Four guide blocks on one rail set the line along which a heavy carriage runs, and each needs a true seat under the carriage's 15 mm steel plate, which stays as rolled. With the datum at the block's centre on the plate's underside, the block's top face lies 3 mm below. That face is 80 mm long and 100 wide, with M10 threads at x = ±31, y = ±41 for screws that come down through the plate. The block's edge at y = 50 has a 1 mm chamfer and must line up with those of the other three.

A block may carry an estimated 28 kN, up or down, at an emergency stop. The drive also pushes the carriage sideways with 3.2 kN in all, in the direction that draws the locating face away from the blocks. We make 160 a year for indoor machines.

Grinding small raised pads is far less work than machining the whole carriage plate. Each starts as 6 mm S235 plate, laser cut to 90 x 108 mm and welded on. Then 3 mm is milled off everywhere except an 8 mm strip along one edge, and seat and strip are ground with the other pads, so all four blocks share one plane and one line.

The strip is the shoulder for the block's edge. It overlaps the block by 3 mm, of which 2 touch below the chamfer. That is enough for locating, since the side force pulls away from it and is held by friction under the screws.

A relief 2.8 wide and 0.8 deep keeps the corner clear. The seat sees 28 kN on about 7,400 mm², under 4 MPa. The four 11 mm holes are drilled after welding, in line with the plate's.

The model, in CadQuery:

```python
"""Datum pad. The blocks of the reference rail lie against its shoulder. Drawn upside down: +z points down, from the carriage plate to the block."""

import cadquery as cq

CLEAR = {4: 4.5, 5: 5.5, 6: 6.6, 8: 9, 10: 11, 12: 13.5, 16: 18, 20: 22}
SEAT_STOCK = 3  # comes off every seat of bed, carriage and platform, once each is welded, stress relieved and straightened to within 2
RELIEF_W, RELIEF_DEEP = 2.8, 0.8  # at the foot of a ground shoulder
BLOCK_W = 100
BLOCK_HOLES = [(x, y) for x in (-31, 31) for y in (-41, 41)]
LAND_T = 3
BLOCK_PAD = (90, 108)
SHOULDER_W = 8
DATUM_RIDGE = (BLOCK_W / 2, BLOCK_W / 2 + SHOULDER_W)


def middle(span):
    return (span[0] + span[1]) / 2


def shoulder(body, length, ys, z):
    """The stock that stays standing between two values of y on a seat at z, with a relief along its -y wall."""
    stock = (
        cq.Workplane("XY", origin=(0, middle(ys), z))
        .rect(length, ys[1] - ys[0])
        .extrude(SEAT_STOCK)
    )
    relief = (
        cq.Workplane("XY", origin=(0, ys[0] - RELIEF_W / 2, z))
        .rect(length, RELIEF_W)
        .extrude(-RELIEF_DEEP)
    )
    return body.union(stock).cut(relief)


def make_block_pad():
    """The pad without its shoulder. Origin: over the block's middle, on the welded face."""
    return (
        cq.Workplane("XY")
        .center(0, SHOULDER_W / 2)
        .rect(*BLOCK_PAD)
        .extrude(LAND_T)
        .faces(">Z")
        .workplane(origin=(0, 0, 0))
        .pushPoints(BLOCK_HOLES)
        .hole(CLEAR[10])
    )


result = shoulder(make_block_pad(), BLOCK_PAD[0], DATUM_RIDGE, LAND_T)
```
